Inner chassis of a cat toy ball: holds motor, cell and board, and is the axle for a swinging weight. Datum: ball centre, Z toward the board.
- Motor: can 10 mm, 8 over flats, z −8 to 3, tags to 3.7; enters from −Z. A 12 × 10 mm gearbox sits below it. Torque 10 mN·m.
- Weight's carrier: bore radius 8.3 at z 3.6, narrowing 0.8° toward −Z; mouth at z 3.3, needs 0.3 mm end play. Weight: radius 10.2 to 17, top z 3.6.
- Cell: 27.5 × 12.5 × 5.2 mm, centre (0.5, −1), underside z 5.6.
- Board: underside z 12; screws 1.7 mm at radius 10.5, at 52, 128, 270°, heads 3.2 mm, driven from −Z, seated at z 10.3. Hole 1.4 mm at (5.2, −9); notch 7.4 mm wide from y 5.4.
- Cap link, inner face y 7.2: block its way inward up to z 17.3.
- Shell keys: 1 mm wide, to radius 16.2, at 45, 135, 235, 305°.
- Motor's lead, two 0.6 mm cores with a plug 3.5 × 1.2 mm across, must stay off the weight.
- 300,000 a year.

So many seats in one piece call for a moulding: ABS, parted under a 1 mm deck of radius 17.

Below the deck a sleeve, 16.3 mm outside with 0.8° draft, holds the motor and is the carrier's axle. It leaves 0.15 mm of radial play, and its shoulder at z 3.6 sets the end play. Six ribs guide the can, but they crush by 0.1 mm only over its last 1.5 mm, beside the stiff deck. Gripping all along would swell the sleeve into the carrier. Two of the four ribs on the flats take the torque, whichever way it acts: 10 / (2 × 1.8) = 2.8 N each.

Above the deck, low walls locate the cell, and three hollow posts carry the board and take the screws from below. A dowel and a blade, 7.2 × 1.7 mm, set the board's angle. The blade rises on to z 17.3 and blocks the cap's link. The motor's lead runs in a groove 0.8 mm deep with the shoulder for its floor, then behind a fence.

The part in build123d (millimetres):

```python
"""Frame."""

import math
from build123d import *

DRAFT, SLIGHT_DRAFT, LEAD_IN = 1, 0.6, 0.3
CLEAR = 0.1
ROOT = 0.25
FLOOR_Z = 17.3
SEAT_ANGLES = (45, 135, 235, 305)
SEAT_KEY_R = 16.2
RIB = 1
DECK_R, DECK_Z, FRAME_WALL = 17, 5.4, 1  # the deck roofs the motor's tags
SCREW_R, SCREW_ANGLES, SCREW_HOLE = 10.5, (52, 128, 270), 1.9
POST_D, POST_BORE, POST_FLOOR = 5.4, 3.6, 1.7
DOWEL_AT, DOWEL_D, DOWEL_LENGTH, DOWEL_POST_D = (5.2, -9), 1.2, 3, 2.4
BLADE_Y, BLADE, BLADE_LEAD = 6.25, (7.2, 1.7), 0.5  # keys the board, and blocks the cap's link
POCKET_PLAY, POCKET_HEIGHT, POCKET_SIDE, POCKET_END, POCKET_STOP = 0.2, 2.5, 16, 5, (3, 2)
SLEEVE_R, SLEEVE_BORE_R, SLEEVE_DRAFT = 8.15, 7, 0.8  # the sleeve holds the motor, and is the pendulum's axle
SHOULDER_R, SHOULDER_Z, SHOULDER_RUN = 9.5, 3.6, 1
CRUSH, CRUSH_X, CRUSH_CREST, CRUSH_NOSE, CRUSH_LEAD = 0.1, 1.8, 0.1, 0.6, 1.5  # ribs that guide and grip the motor
CRUSH_LENGTH, CRUSH_RAMP = 1.5, 0.5  # they grip only the can's end, beside the deck, so that the sleeve stays round
WAY_X, WAY_END, WAY, WAY_DEPTH = -4.2, -8.5, (2, 7.8), 0.8  # groove for the motor's lead, open only into the sleeve
FENCE_R, FENCE_FROM, FENCE_ARC, FENCE_HEIGHT = 15.9, 198, 26, 2  # keeps that lead from the deck's rim
CAN_D, CAN_FLATS, CAN_LENGTH, MOTOR_Z = 10, 8, 11, 3
BOARD_Z = 12
CELL = (27.5, 12.5, 5.2)
CELL_X, CELL_Y = 0.5, -1
FOOT = (Align.CENTER, Align.CENTER, Align.MIN)
TOP = (Align.CENTER, Align.CENTER, Align.MAX)


def polar(radius, angle):
    return radius * math.cos(math.radians(angle)), radius * math.sin(math.radians(angle))


def lean(height, angle=DRAFT):
    return height * math.tan(math.radians(angle))


def turned(angles):
    return Locations(*[Rot(0, 0, angle) for angle in angles])


def corners(sketch, *points):
    """The corners of a sketch that lie at the given points."""
    return [sketch.vertices().sort_by_distance((*point, 0))[0] for point in points]


def roots(part, z):
    """The inside edges of a part at one height."""
    return part.edges().filter_by_position(Axis.Z, z - 0.01, z + 0.01).filter_by(Edge.is_interior)


GEARBOX_Z = MOTOR_Z - CAN_LENGTH
SCREWS = [polar(SCREW_R, angle) for angle in SCREW_ANGLES]


def crush_rib(reach):
    """A rib in the sleeve, which the can touches at x = 0: a lead-in, a straight crest that guides the can, and a short raised one that it crushes."""
    foot_z, grip_z, top_z = GEARBOX_Z + LEAD_IN, MOTOR_Z - CRUSH_LENGTH, DECK_Z - FRAME_WALL
    with BuildPart() as rib:
        for z, crest in ((foot_z, CRUSH_NOSE), (foot_z + CRUSH_LEAD, 0), (grip_z - CRUSH_RAMP, 0), (grip_z, -CRUSH), (top_z, -CRUSH)):
            land, side = CRUSH_CREST / 2 + lean(z - foot_z, SLIGHT_DRAFT), (RIB - CLEAR) / 2 + lean(z - foot_z, SLEEVE_DRAFT)
            with BuildSketch(Plane.XY.offset(z)):
                Polygon((crest, -land), (crest + CRUSH_NOSE, -side), (reach, -side), (reach, side), (crest + CRUSH_NOSE, side), (crest, land), align=None)
        loft(ruled=True)
    return rib.part


under, post_height = DECK_Z - FRAME_WALL, BOARD_Z - DECK_Z
pocket_x, pocket_y = CELL[0] / 2 + POCKET_PLAY, CELL[1] / 2 + POCKET_PLAY
end_r, roof_r = SLEEVE_R - lean(SHOULDER_Z - GEARBOX_Z, SLEEVE_DRAFT), SLEEVE_BORE_R - lean(under - GEARBOX_Z, SLEEVE_DRAFT)
with BuildPart() as frame:
    with BuildSketch(Plane.XY.offset(under)):
        Circle(DECK_R)
        with turned(SEAT_ANGLES), Locations((SEAT_KEY_R - CLEAR, 0)):
            Rectangle(2 * FRAME_WALL, RIB + 2 * CLEAR, align=(Align.MIN, Align.CENTER), mode=Mode.SUBTRACT)
    extrude(amount=FRAME_WALL)
    chamfer(frame.faces().sort_by(Axis.Z)[-1].edges(), LEAD_IN)
    # Motor sleeve, with a shoulder for the carrier's mouth
    with BuildSketch(Plane.XZ.rotated((0, 0, 30))) as section:
        Polygon((SLEEVE_BORE_R, GEARBOX_Z), (end_r - LEAD_IN, GEARBOX_Z), (end_r, GEARBOX_Z + LEAD_IN), (SLEEVE_R, SHOULDER_Z),
                (SHOULDER_R, SHOULDER_Z), (SHOULDER_R + SHOULDER_RUN, under), (roof_r, under), align=None)
        fillet(corners(section, (SLEEVE_R, SHOULDER_Z)), ROOT)
    revolve(axis=Axis.Z)
    with PolarLocations(CAN_D / 2, 2):
        add(crush_rib(SLEEVE_BORE_R + LEAD_IN - CAN_D / 2))
    with Locations(*[Pos(x, y) * Rot(0, 0, angle) for x in (-CRUSH_X, CRUSH_X) for y, angle in ((CAN_FLATS / 2, 90), (-CAN_FLATS / 2, 270))]):
        add(crush_rib(SLEEVE_BORE_R + CLEAR - CAN_FLATS / 2))
    # Walls round the cell, and the fence for the motor's lead
    with BuildSketch(Plane.XY.offset(DECK_Z)):
        with Locations((CELL_X, 0)), PolarLocations(pocket_x, 2):
            Rectangle(FRAME_WALL + CLEAR, POCKET_END, align=(Align.MIN, Align.CENTER))
        with Locations((0, CELL_Y - pocket_y)):
            Rectangle(*POCKET_STOP, align=(Align.CENTER, Align.MAX))
    extrude(amount=POCKET_HEIGHT, taper=DRAFT)
    with BuildSketch(Plane.XZ.rotated((0, 0, FENCE_FROM))), Locations((FENCE_R, under + CLEAR)):
        Trapezoid(FRAME_WALL, FENCE_HEIGHT + FRAME_WALL, 90 - DRAFT, align=(Align.MIN, Align.MIN))
    revolve(axis=Axis.Z, revolution_arc=FENCE_ARC)
    # The wall between two of the posts, and the blade that rises from it through the board's notch to block the cap's link
    for width, top in ((POCKET_SIDE, BOARD_Z), (BLADE[0], FLOOR_Z)):
        with BuildSketch(Plane.XY.offset(DECK_Z)), Locations((0, BLADE_Y)):
            Rectangle(width, BLADE[1])
        extrude(amount=top - DECK_Z, taper=SLIGHT_DRAFT)
    chamfer(frame.edges().group_by(Axis.Z)[-1], BLADE_LEAD)
    # Posts and dowel that carry the board
    with Locations((*DOWEL_AT, BOARD_Z)):
        Cone(DOWEL_POST_D / 2 + lean(post_height), DOWEL_POST_D / 2, post_height, align=TOP)
        Cylinder(DOWEL_D / 2, DOWEL_LENGTH - LEAD_IN, align=FOOT)
    with Locations((*DOWEL_AT, BOARD_Z + DOWEL_LENGTH)):
        Cone(DOWEL_D / 2, DOWEL_D / 2 - LEAD_IN, LEAD_IN, align=TOP)
    with Locations(*[(x, y, BOARD_Z) for x, y in SCREWS]):
        Cone(POST_D / 2 + lean(post_height, SLIGHT_DRAFT), POST_D / 2, post_height, align=TOP)
        Cylinder(SCREW_HOLE / 2, POST_FLOOR, align=TOP, mode=Mode.SUBTRACT)
    fillet(roots(frame, DECK_Z).filter_by(lambda edge: edge.center().length < FENCE_R), ROOT)
    with Locations(*[(x, y, SHOULDER_Z) for x, y in SCREWS]):
        Cone(POST_BORE / 2 + lean(post_height), POST_BORE / 2, BOARD_Z - POST_FLOOR - SHOULDER_Z, align=FOOT, mode=Mode.SUBTRACT)
    # The lead's groove has the shoulder for its floor; inside the sleeve it goes through, and passes the plug
    with BuildSketch(Plane.XY.offset(DECK_Z)) as way, Locations((WAY_X, WAY_END)):
        RectangleRounded(*WAY, WAY_DEPTH, align=(Align.CENTER, Align.MIN))
    extrude(amount=-WAY_DEPTH, mode=Mode.SUBTRACT)
    with BuildSketch(Plane.XY.offset(DECK_Z)):
        add(way.sketch_local)
        Circle(roof_r - CLEAR, mode=Mode.INTERSECT)
    extrude(amount=-FRAME_WALL, mode=Mode.SUBTRACT)

result = frame.part
```
